A driverless stacker carries its computer, its panel and its navigation lidar in a box ahead of the mast. Please design the box's main skin: front, top and back. Sides and floor are separate.

The back is at y 608 from the front face of the truck's body, which the bumper overhangs by 185 mm, and bears on two posts, 190 mm each side of the middle. It takes an electronics plate 616 x 206 mm, whose units stand up to 115 mm off it.

The lidar, 2.4 kg, stands on top with its axis at y 380. Its window begins 171 mm above the box and must look over the lowered mast, 2,127 mm high. It has three M6 screws and two cables.

The front holds a touchscreen with a 192 x 138 mm cut-out, and three buttons in 22.3 mm holes. People read it standing, with their eyes at about 1,650 mm. Two flat Wi-Fi aerials, 67 mm square, must see out. 150 a year, indoors.

The lidar sets the height. Its window must start above 2,127 mm, so the roof has to be at 1,956 mm or higher. I put it at 1,977, which leaves 21 mm. The mast's inner rails rise half as far as the forks, so this holds until the forks are 42 mm up. Above that, the mast stands in the lidar's view toward the forks.

That places the screen's centre near 1,850 mm, above eye level. So the front leans out at the top by 11.5° and faces down toward the reader.

Front, roof and back are one sheet of 2 mm DC01, laser-cut with all its openings and folded twice. There is no seam along the roof, and the cut-outs keep their places to each other. The shell is 688 mm wide and 236 mm high, which takes the electronics plate. It stays open below, so the units can be reached from underneath.

Steel would blind the aerials, so each gets a 68 mm square window in the roof. Screen and buttons sit side by side on the front. Two 24 mm holes in the back and one in the roof pass the cables through grommets.

The model, in build123d:

```python
"""Box shell."""

import math
from build123d import *

CLEAR = {3: 3.4, 4: 4.5, 5: 5.5, 6: 6.6, 8: 9, 10: 11, 12: 13.5, 16: 17.5}  # ISO 273 medium
RIGHT = (1, 0, 0)
FRONT = (0, -1, 0)


def grid(xs, ys):
    return [(x, y) for x in xs for y in ys]


def both(size, about=0):
    return (about + size, about - size)


def tan(angle):
    return math.tan(math.radians(angle))


def cos(angle):
    return math.cos(math.radians(angle))


BUTTON_HOLE = 22.3
LOOM_X = 113
BOX_HALF, BOX_FRONT, BOX_CHIN, BOX_REAR, BOX_LOW, BOX_TOP, BOX_T = 346, 272, 320, 608, 1741, 1977, 2
BOX_LEAN = math.degrees(math.atan2(BOX_CHIN - BOX_FRONT, BOX_TOP - BOX_LOW))
AERIALS, AERIAL_W = grid(both(256), (443,)), 68
SCREEN_AT = (-190, -132)
SCREEN_CUT = (192, 138)
SCREEN_SCREWS = grid(both(106), both(55))
BUTTONS = grid((80, 180, 280), (-92,))
LIDAR_Y = 380
LIDAR_SCREWS, LIDAR_WAY = [(0, -38), (40, 50), (-40, 50)], 20
BOX_WAYS = [(-317, 1800), (-LOOM_X, 1795)]
MOUNT_SCREWS = grid((-280, 305), (1772, 1954))


def outline(*corners, mode=Mode.ADD):
    """A closed outline in the open sketch; a corner's third number is its radius."""
    face = Face(Wire.make_polygon([corner[:2] for corner in corners]))
    for x, y, radius in (corner for corner in corners if len(corner) > 2):
        face = face.fillet_2d(radius, [face.vertices().sort_by_distance((x, y, 0))[0]])
    add(face if face.normal_at().Z > 0 else -face, mode=mode)


def moved(places, by):
    return [(x + by[0], y + by[1]) for x, y in places]


def pillar(at, way, diameter, length, mode=Mode.ADD):
    with Locations(Plane(at, z_dir=way)):
        Cylinder(diameter / 2, length, align=(Align.CENTER, Align.CENTER, Align.MIN), mode=mode)


def bore(at, way, diameter, depth):
    pillar(at, way, diameter, depth, Mode.SUBTRACT)


BOX_FACE = Plane((0, BOX_FRONT, BOX_TOP), x_dir=RIGHT, z_dir=(0, -cos(BOX_LEAN), -cos(90 - BOX_LEAN)))


def box_section(inset):
    """Corners of the box's side view, that far inside its skin and open below."""
    shift, radius = inset / cos(BOX_LEAN), 2 * BOX_T - inset
    chin = (BOX_CHIN + inset * cos(BOX_LEAN), BOX_LOW + inset * cos(90 - BOX_LEAN))
    return [chin, (BOX_FRONT + shift + inset * tan(BOX_LEAN), BOX_TOP - inset, radius), (BOX_REAR - inset, BOX_TOP - inset, radius), (BOX_REAR - inset, BOX_LOW)]


with BuildPart() as shell:
    with BuildSketch(Plane.YZ):
        outline(*box_section(0), *reversed(box_section(BOX_T)))
    extrude(amount=BOX_HALF - BOX_T, both=True)
    with BuildSketch(Plane.XY.offset(BOX_TOP)):
        with Locations(*AERIALS):
            RectangleRounded(AERIAL_W, AERIAL_W, 2)
        with Locations(*moved(LIDAR_SCREWS, (0, LIDAR_Y))):
            Circle(CLEAR[6] / 2)
        with Locations((0, LIDAR_Y + LIDAR_WAY)):
            Circle(12)
    extrude(amount=-BOX_T, mode=Mode.SUBTRACT)
    with BuildSketch(BOX_FACE):
        with Locations(SCREEN_AT):
            RectangleRounded(*SCREEN_CUT, 1)
        with Locations(*moved(SCREEN_SCREWS, SCREEN_AT)):
            Circle(CLEAR[4] / 2)
        with Locations(*BUTTONS):
            Circle(BUTTON_HOLE / 2)
    extrude(amount=-BOX_T, mode=Mode.SUBTRACT)
    for x, z in BOX_WAYS:
        bore((x, BOX_REAR, z), FRONT, 24, BOX_T)
    for x, z in MOUNT_SCREWS:
        bore((x, BOX_REAR, z), FRONT, CLEAR[5], BOX_T)

result = shell.part
```
